- Seals the air port between a floor robot's removable dust drawer and its suction duct.
- Port in the drawer: 48 x 8.4 mm with 2 mm corner radii, in a flat face to which the seal stays fixed. The face ends 2.2 mm above the port, at the rim under the lid's gasket.
- Duct end, facing it: opening 48 x 10 mm with a 1.6 mm wall round it, centred sideways and within 0.2 mm in height.
- Gap between the faces with the drawer shut: 2.05 mm.
- The drawer closes straight toward the duct, and its latch should feel little force.
- Up to 2,000 Pa of suction, clean side of the filter, opened after most runs.
- 60,000 a year.

The joint closes face to face with no sliding, so a soft flat ring is enough. I choose closed-cell foam 3 mm thick. In a 2.05 mm gap it is squeezed by about a third, which takes up moulding tolerance and still lets it recover each time the drawer comes out.

The hole matches the port, 48 x 8.4 mm, so nothing narrows the air path. A band 3 mm wide covers the duct's 1.6 mm wall at the bottom and the sides, with spare width for a drawer that sits slightly off. Along the top, though, the drawer's face is only 2.2 mm high, and a 3 mm band would hang 0.8 mm over the rim, with bare adhesive in front of the lid's gasket. The top side is therefore 2.2 mm wide, which makes the ring 54 x 13.6 mm outside; the duct's wall also ends 2.2 mm above the port, so it stays covered. A drawer that sits 0.5 mm low still has 1.1 mm of that wall against the foam.

At that squeeze the foam presses with about 10 kPa. On roughly 200 mm² of duct wall this is 2 N, little for a latch to hold, yet five times the suction. The ring is cut from self-adhesive sheet with a steel-rule die and stuck to the drawer, narrow side up.

The model, in FreeCAD:

```python
"""Outlet seal."""

import FreeCAD as App
import Part
from FreeCAD import Vector

MOUTH_Y0, MOUTH_Y1, MOUTH_Z0, MOUTH_Z1 = -42, 28, 28, 40
INTAKE_Y0, INTAKE_Y1 = -28, 20
OUTLET_Z0, OUTLET_Z1 = 55, 63.4

SEAL_T = 3
SEAL_W = 3
TOP_W = 2.2  # the drawer's face ends here, at the rim under the lid's gasket
SEALS = {"inlet": (MOUTH_Y1 - MOUTH_Y0, MOUTH_Z1 - MOUTH_Z0), "outlet": (INTAKE_Y1 - INTAKE_Y0, OUTLET_Z1 - OUTLET_Z0)}
name = "outlet"


def patch(long, wide, r):
    box = Part.makeBox(long, wide, SEAL_T, Vector(-long / 2, -wide / 2, 0))
    return box.makeFillet(r, [e for e in box.Edges if e.BoundBox.ZLength > SEAL_T / 2])


wide, high = SEALS[name]
ring = patch(wide + 2 * SEAL_W, high + 2 * SEAL_W, 2 + SEAL_W).cut(patch(wide, high, 2))
result = ring.common(Part.makeBox(2 * wide, 1.5 * high + TOP_W, SEAL_T, Vector(-wide, -high, 0)))  # cut off straight, so that the top corners still cover the duct's

Part.show(result)
```
